Subject: cover for the moving measuring head. It keeps dust, room light and fingers off the optics, and bears no optical load. We need 120 a year, and tooling for the whole machine may cost €30,000, so this cover can have only a small share.

Heights are from the head's datum, depths from the optical axis. Everything sits on an upright plate 256 mm wide, whose top lies at 417 mm and whose back is 26 mm behind the axis. The cover comes on from the front and ends level with that back. Four threaded blocks, made separately, are glued inside its walls; their screws lie 118.4 mm to either side at 370 mm, and 73.5 mm at 13.5 mm.

Inside, a lamp 33 mm across reaches 118 mm to the left at 62 mm height. Below, a turret dish 100 mm across comes out on an axis that leans 22° forward and meets the optical axis at 72 mm. The dish's upper edge reaches 68 mm forward. Leave a narrow gap round it. A plate 112 mm wide lies on top of the dish, inside the cover, and shuts the opening against dust and light.

A nameplate, 98 x 217 mm, is glued to the front. About 7 W are released inside; rooms reach 35 °C. The cover is wiped with isopropanol.

At 120 a year an injection mould of this size would eat much of the tooling money. I vacuum-form the cover from ABS over one raised tool, trim it and paint it. The wall is 3 mm.

Forming sets the shape. The shell is open at the back and narrows toward the front, so it lifts off the tool: the sides lean in by 3°, and by 10° ahead of a crease. Edges have a 12 mm radius, which keeps the sheet from thinning sharply at corners.

It is 264 mm wide, which leaves 0.6 to 1 mm beside the plate. The front lies 82 mm ahead of the optical axis, clear of the dish's edge. It is bowed to a radius of 1750 mm, since a flat sheet that large would drum and show every ripple. A bead 9 mm high frames the nameplate on three sides and stiffens the front further.

The underside slopes by 22°, square to the turret's axis. Its opening is trimmed after forming and clears the dish by 1.5 mm in front. It widens toward the back, so the cover can be drawn off forward past the turret. Beside the rear of the round dish the gap is therefore over 20 mm, not narrow as asked. No opening that slides past the dish can avoid this, so the plate on the dish has to cover it.

The part in CadQuery (millimetres):

```python
"""Head cover."""

import math
import cadquery as cq

UP, RIGHT = cq.Vector(0, 0, 1), cq.Vector(1, 0, 0)
FAR = 700  # beyond every piece
HEAD_Z = 380
COVER_WALL = 3
COVER_HALF, COVER_BACK, COVER_TOP, COVER_FOOT = 132, 26, 421, -6
COVER_CREASE_Y, COVER_DRAFTS = -22, (3, 10)  # the sides lean in more ahead of the crease
COVER_NOSE, COVER_FACE_R = (-82, 155), 1750  # foremost point of the bowed front
COVER_CROWN_R, COVER_TOP_DRAFT = 560, 3
BROW_Y, BROW_SLOPE = -22, 35
CHIN, CHIN_SLOPE = cq.Vector(0, 12, COVER_FOOT), 22
JAW_Z, JAW_LEAN, JAW_DRAFT = 52, 33, 10  # the cut-off lower corners
SCOOP, SCOOP_ANGLE, SCOOP_BACK, TEMPLE_LEAN = (127, -33, 244), 45, 5, 14  # the hollow upper corners begin at SCOOP
COVER_R = 12
BEAD_X, BEAD_Z, BEAD_CORNER_R, BEAD_SLOPE, BEAD_SINK = 61, 260, 14, 18, 14  # the bead's way round the nameplate, and into the chin
BEAD_H, BEAD_CREST, BEAD_DRAFTS, BEAD_R, BEAD_COVE_R, BEAD_FOOT = 9, 7, (35, 45), 7, 20, (14, 5)  # the foot's width and slope
BEAD_WALL = 1.08  # the sheet meets the tool here first, and stays thicker by this factor
TURRET_TILT = CHIN_SLOPE
PORT_Z = 362
PORT_R = 90
APEX_Z = PORT_Z + PORT_R
DISH_D = 100
DISH_TOP = -57
THROAT_GAP, THROAT_HALF = 1.5, (49, 58)  # the cover's opening round the dish widens toward the back


def tan(degrees):
    return math.tan(math.radians(degrees))


def sin(degrees):
    return math.sin(math.radians(degrees))


def cos(degrees):
    return math.cos(math.radians(degrees))


def outline(corners):
    """A closed sketch through corners (u, v) or (u, v, radius)."""
    points = [c[:2] for c in corners]
    sketch = cq.Sketch().polygon([*points, points[0]])
    for corner in corners:
        if len(corner) > 2 and corner[2] > 0:
            nearest = cq.selectors.NearestToPointSelector((*corner[:2], 0))
            sketch = sketch.vertices(nearest).fillet(corner[2]).reset()
    return sketch


def mirrored(corners):
    """A half outline and its other side."""
    return [*corners, *((-c[0], *c[1:]) for c in reversed(corners))]


def trim(body, point, normal, sides=(-1, 1)):
    """Takes off what lies beyond a plane, and beyond its mirror image."""
    for side in sides:
        plane = cq.Plane(
            origin=cq.Vector(side * point[0], *point[1:]),
            normal=cq.Vector(side * normal[0], *normal[1:]),
        )
        body = body.cut(cq.Workplane(plane).rect(4 * FAR, 4 * FAR).extrude(2 * FAR))
    return body


def face_y(z, inset=0):
    """The bowed front of the cover."""
    return COVER_NOSE[0] + COVER_FACE_R - math.sqrt((COVER_FACE_R - inset) ** 2 - (z - COVER_NOSE[1]) ** 2)


def bow(inset):
    """All that lies behind the bowed front."""
    low, high = -COVER_TOP / 4, COVER_TOP * 1.25
    return (
        cq.Workplane("YZ", origin=(-2 * COVER_HALF, 0, 0))
        .moveTo(face_y(low, inset), low)
        .threePointArc((face_y(COVER_NOSE[1], inset), COVER_NOSE[1]), (face_y(high, inset), high))
        .lineTo(COVER_HALF, high)
        .lineTo(COVER_HALF, low)
        .close()
        .extrude(4 * COVER_HALF)
    )


def facet(body, point, normal):
    """A plane face of the cover, set in by its edge radius."""
    inset = cq.Vector(*point) - cq.Vector(*normal).normalized() * COVER_R
    return trim(body, inset.toTuple(), normal)


def arch(crest, slope, side, inset):
    """The room within the arched top (1) or underside (-1), which slopes in toward the front."""
    along, out = cq.Vector(0, cos(slope), side * sin(slope)), cq.Vector(0, -sin(slope), side * cos(slope))
    plane = cq.Plane(crest - out * COVER_CROWN_R - along * FAR, RIGHT, along)
    return cq.Workplane(plane).circle(COVER_CROWN_R - inset).extrude(2 * FAR)


def cover_lobe(hollow):
    """One of the two bodies whose meeting makes the hollow upper corners, before its edges are rounded."""
    crease = COVER_HALF - (COVER_BACK - COVER_CREASE_Y) * tan(COVER_DRAFTS[0])
    ridge = cq.Vector(0, BROW_Y, COVER_TOP - (COVER_BACK - BROW_Y) * tan(COVER_TOP_DRAFT))
    lobe = bow(COVER_R)
    for slope in (COVER_TOP_DRAFT, BROW_SLOPE):
        lobe = lobe.intersect(arch(ridge, slope, 1, COVER_R))
    for slope in (COVER_TOP_DRAFT, CHIN_SLOPE):
        lobe = lobe.intersect(arch(CHIN, slope, -1, COVER_R))
    for draft in COVER_DRAFTS:
        lobe = facet(lobe, (crease, COVER_CREASE_Y, 0), (1, -tan(draft), 0))
    lobe = facet(lobe, (COVER_HALF, COVER_BACK, JAW_Z), (1, -tan(JAW_DRAFT), -tan(JAW_LEAN)))
    lobe = facet(lobe, SCOOP, hollow)
    return trim(lobe, (0, COVER_BACK + COVER_R, 0), (0, 1, 0), [1])


def swollen(body, thickness):
    """A body grown all round, with its edges rounded."""
    shells = body.solids().val().shell([], thickness).Shells()
    return cq.Solid.makeSolid(max(shells, key=lambda s: s.Area()))


def bead_section(wall):
    """Steep toward the nameplate, and coved into the cover on the other side."""
    near, far = (BEAD_CREST / 2 - wall * tan(45 - draft / 2) for draft in BEAD_DRAFTS)
    foot, deep = BEAD_FOOT[0] / 2 * tan(BEAD_FOOT[1]), -COVER_WALL
    inner, outer = -near - (BEAD_H - deep) * tan(BEAD_DRAFTS[0]), far + (BEAD_H - foot) * tan(BEAD_DRAFTS[1])
    corners = [
        (inner, deep),
        (outer + BEAD_FOOT[0], deep),
        (outer + BEAD_FOOT[0], -foot),
        (outer, foot, BEAD_COVE_R + wall),
        (far, BEAD_H, BEAD_R - wall),
        (-near, BEAD_H, BEAD_R - wall),
    ]
    return outline([(u, v - wall, *radius) for u, v, *radius in corners])


def bead(wall):
    """The raised frame round the nameplate, whose sides go on under the chin and run out beside the turret."""
    top, back = cq.Vector(BEAD_X, face_y(BEAD_Z), BEAD_Z), CHIN.y
    side = trim(bow(0), (CHIN + UP * BEAD_SINK).toTuple(), (0, -sin(BEAD_SLOPE), -cos(BEAD_SLOPE)), [1])
    side = side.edges("|X").filter(lambda e: e.Center().y < back and e.Center().z < BEAD_Z).fillet(COVER_R)
    side = side.intersect(
        cq.Workplane(origin=(0, -FAR, -FAR)).box(BEAD_X, back + FAR, BEAD_Z + FAR, centered=False)
    )
    edges = side.faces(">X").edges().filter(lambda e: e.Center().y < back - 1 and e.Center().z < BEAD_Z - 1).vals()
    path = cq.Workplane(obj=cq.Wire.assembleEdges(edges))

    out = (top - cq.Vector(BEAD_X, COVER_NOSE[0] + COVER_FACE_R, COVER_NOSE[1])).normalized()
    section = bead_section(wall)
    upright = cq.Plane(top, RIGHT, RIGHT.cross(out))
    rise = out.cross(RIGHT)
    level = cq.Plane(top - RIGHT * BEAD_CORNER_R + rise * BEAD_CORNER_R, rise, RIGHT)
    corner = (
        cq.Workplane(upright)
        .placeSketch(section)
        .revolve(90, (-BEAD_CORNER_R, 0, 0), (-BEAD_CORNER_R, 1, 0))
    )
    crossbar = cq.Workplane(level).placeSketch(section).extrude(-(BEAD_X - BEAD_CORNER_R))
    return (
        cq.Workplane(upright)
        .placeSketch(section)
        .sweep(path, transition="transformed")
        .union(corner)
        .union(crossbar)
        .mirror("YZ", union=True)
    )


def cover_body(wall=0):
    """The cover's outside or, with its wall, the room within."""
    hollows = (tan(SCOOP_ANGLE), -1, tan(SCOOP_BACK)), (1, -tan(COVER_DRAFTS[1]), tan(TEMPLE_LEAN))
    rear, front = (swollen(cover_lobe(hollow), COVER_R - wall) for hollow in hollows)
    return cq.Workplane(obj=rear).union(front, tol=0.01).union(bead(wall * BEAD_WALL))


THROAT, THROAT_ROOF = mirrored([(THROAT_HALF[0], -DISH_D / 2 - THROAT_GAP, DISH_D / 2), (THROAT_HALF[1], DISH_D)]), DISH_TOP + 10  # the turret's opening, along its axis

throat = (
    cq.Workplane("XY", origin=(0, 0, THROAT_ROOF - PORT_R))
    .placeSketch(outline(THROAT))
    .extrude(PORT_R)
    .rotate((0, 0, 0), (1, 0, 0), -TURRET_TILT)
    .translate((0, 0, APEX_Z - HEAD_Z))
)
cover = cover_body().cut(cover_body(COVER_WALL))
cover = trim(cover, (0, COVER_BACK, 0), (0, 1, 0), [1])
cover = cover.cut(throat)

result = cover
```
